The electrical box at the back of a remote-control mower needs a removable cover, 1,200 a year. The box's sloping rear face is 640 mm wide and 277 mm long up the slope, and it faces rain and spray. Seats run round its opening, 32 mm deep at top and bottom and 20 mm at the sides. A 3 mm foam gasket lies on them, to be squeezed to 2 mm.

From the middle of the lower edge, M5 nuts wait at 21 and 256 mm up, at ±95 and ±285 mm across, and at ±306 mm halfway up.

The cover carries a 22 mm stop button, a 22 mm power button, a 16 mm charge socket, a 6 mm aerial and a snap-in meter for a 46 × 27 mm opening. Someone may strike the stop button with 200 N from either side of the machine.

A flat sheet is enough here, because the seats and ten screws hold it flat against the foam. I take 2 mm S235, laser cut and painted. The free opening is 213 mm high. A 200 N blow at its middle bends the sheet by about 0.185 × 200 × 213² / (210,000 × 2³) = 1 mm, which the button can bear.

The lid is 640 mm wide, to cover the side seats fully, and 267 mm high, 5 mm short of the face at top and bottom. Its screw holes are 5.5 mm.

The stop button sits 10 mm off the middle, so it can be reached from either side. The power button, meter and charge socket lie to its right and the aerial at the far left. Round holes have 0.3 to 0.5 mm of play on their threads. There are no vents, since any opening in this face would take in rain.

The model, in OpenSCAD:

```openscad
// Lid.

$fn = 96;

SIDES = [1, -1];  // left, right
THIN = 2;
THICK = 4;
M5 = 5.5;
HALF = 320;
BACK = 560;
INNER = HALF - THICK;
RAIL_TOP = 350;
BOX_REAR = 490;
BOX_TOP = 618;
SLOPE = norm([BACK - BOX_REAR, BOX_TOP - RAIL_TOP]);
LID_MARGIN = 5;
LID_SCREW_IN = 21;
SIDE_SEAT = 20;
LID_SCREWS = [
    for (y = [LID_SCREW_IN, SLOPE - LID_SCREW_IN], x = [-285, -95, 95, 285]) [x, y],
    for (s = SIDES) [-s * (INNER - SIDE_SEAT / 2), SLOPE / 2]
];
STOP_AT = [10, 190];
POWER_AT = [85, 190];
METER_AT = [165, 195];
SOCKET_AT = [165, 140];
AERIAL_AT = [-265, 215];
BUTTON_HOLE = 22.3;
METER_HOLE = [46, 27];

module rounded_rectangle(size, r) {
    offset(r = r)
        square([size[0] - 2 * r, size[1] - 2 * r], center = true);
}

module lid_outline() {
    difference() {
        translate([0, SLOPE / 2])
            rounded_rectangle([2 * HALF, SLOPE - 2 * LID_MARGIN], 5);
        for (at = LID_SCREWS)
            translate(at) circle(d = M5);
    }
}

module lid() {
    linear_extrude(height = THIN)
        difference() {
            lid_outline();
            for (hole = [[STOP_AT, BUTTON_HOLE], [POWER_AT, BUTTON_HOLE], [SOCKET_AT, 16.3], [AERIAL_AT, 6.5]])
                translate(hole[0]) circle(d = hole[1]);
            translate(METER_AT) rounded_rectangle(METER_HOLE, 1);
        }
}

lid();
```
